- Upright carrier for the power electronics at the back of a robot's base, about 3 kg in all. 50 a year.
- Datum: the robot's centre line (x, right positive) and the floor (z).
- It hangs on the rear face of a cross beam with M5 threads at x = -222, -185 and 129, all at z = 233.
- On its front: two driver brackets, M4 at x = ±128, z = 159 and 215.
- On its back: a 35 mm top-hat rail centred at z = 198, M4 at x = -159 and 111; a switch bracket, M4 at x = 208, z = 165 and 187; a 60 mm fan centred at x = -204, z = 190, with holes 50 square.
- Side walls stand at x = ±250, and the lid's underside is at z = 251. The battery slides in underneath, its top at z = 147.
- Stripped of its units, it must come out to the rear under a lidar that fills x = 140 to 210 down to z = 199.

Everything fixes to one flat face or the other, so the part stays a flat plate: no bends, one laser cut, then tapping. I use 4.76 mm 5052 because it takes M4 threads directly, with nearly seven turns, and saves loose nuts behind units that are hard to reach.

The plate is 472 wide, which leaves 14 mm to each wall, and runs from z = 151 to 244. From x = 137 outward its top drops to 196. That step lets the stripped plate pass under the lidar, 3 mm clear, when it is drawn out with the lid on.

The fan blows through a 54 mm hole, with four plain holes for its screws. Two slots of 190 x 18, just above and below the rail, take out weight where nothing is fixed. The three hanging screws pass through 5.5 mm holes near the top edge.

The part in OpenSCAD (millimetres):

```openscad
// Rear plate. Hangs upright on the rear cross member: the drivers' brackets on its front, and the main fuses and terminals on its back, facing the rear shell.

$fn = 96;

T_PLATE = 4.76;
CLEAR_M4 = 4.5;
CLEAR_M5 = 5.5;
SIDES = [-1, 1];
MEMBER_W = 50;
POST_Y = 210;
PANEL_W = 470;
// the rear plate stands upright; its right end passes under the lidar
BULKHEAD_Y = POST_Y + MEMBER_W / 2;
BULKHEAD_Z = [151, 244];
BULKHEAD_STEP = [137, 196];
BULKHEAD_BACK = BULKHEAD_Y + T_PLATE;
BULKHEAD_SCREWS = [for (x = [-222, -185, 129]) [x, 233]];
DRIVER_X = 156;
DRIVER_Z = 187;
DRIVER_FOOT = 28;
BRACKET_SCREWS = [for (s = SIDES, z = [-28, 28]) [s * (DRIVER_X - DRIVER_FOOT), DRIVER_Z + z]];
DIN_X = -24;
DIN_Z = 198;
DIN_SCREWS = 270;
FAN_AT = [-204, 190];
FAN_SIZE = 60;
FAN_HOLES = 50;
SWITCH_SCREWS = [for (z = [165, 187]) [208, z]];

// A polygon with round corners.
module shape(points, r) {
    offset(r = r) offset(delta = -r)
        offset(r = -r) offset(delta = r)
            polygon(points);
}

module slots(spots, length, width) {
    for (p = spots)
        translate(p)
            hull()
                for (s = SIDES)
                    translate([s * (length - width) / 2, 0])
                        circle(d = width);
}

module holes(spots, d) {
    for (p = spots)
        translate(p)
            circle(d = d);
}

function grid(du, dv, middle = [0, 0]) =
    [for (a = SIDES, b = SIDES) middle + [a * du / 2, b * dv / 2]];

DIN_HOLES = [for (s = SIDES) [DIN_X + s * DIN_SCREWS / 2, DIN_Z]];

// The plate's face, drawn in x, z.
module face() {
    x = PANEL_W / 2 + 1;
    low = BULKHEAD_Z[0];
    high = BULKHEAD_Z[1];
    step_x = BULKHEAD_STEP[0];
    step_z = BULKHEAD_STEP[1];

    difference() {
        shape([[-x, low], [x, low], [x, step_z], [step_x, step_z], [step_x, high], [-x, high]], 4);
        holes(BULKHEAD_SCREWS, CLEAR_M5);
        holes(concat(BRACKET_SCREWS, DIN_HOLES, SWITCH_SCREWS), 4);
        slots([for (s = SIDES) [0, DIN_Z + s * 26]], 190, 18);  // lightening
        holes([FAN_AT], FAN_SIZE - 6);
        holes(grid(FAN_HOLES, FAN_HOLES, FAN_AT), CLEAR_M4);
    }
}

translate([0, BULKHEAD_BACK, 0])
    rotate([90, 0, 0])
        linear_extrude(height = T_PLATE)
            face();
```
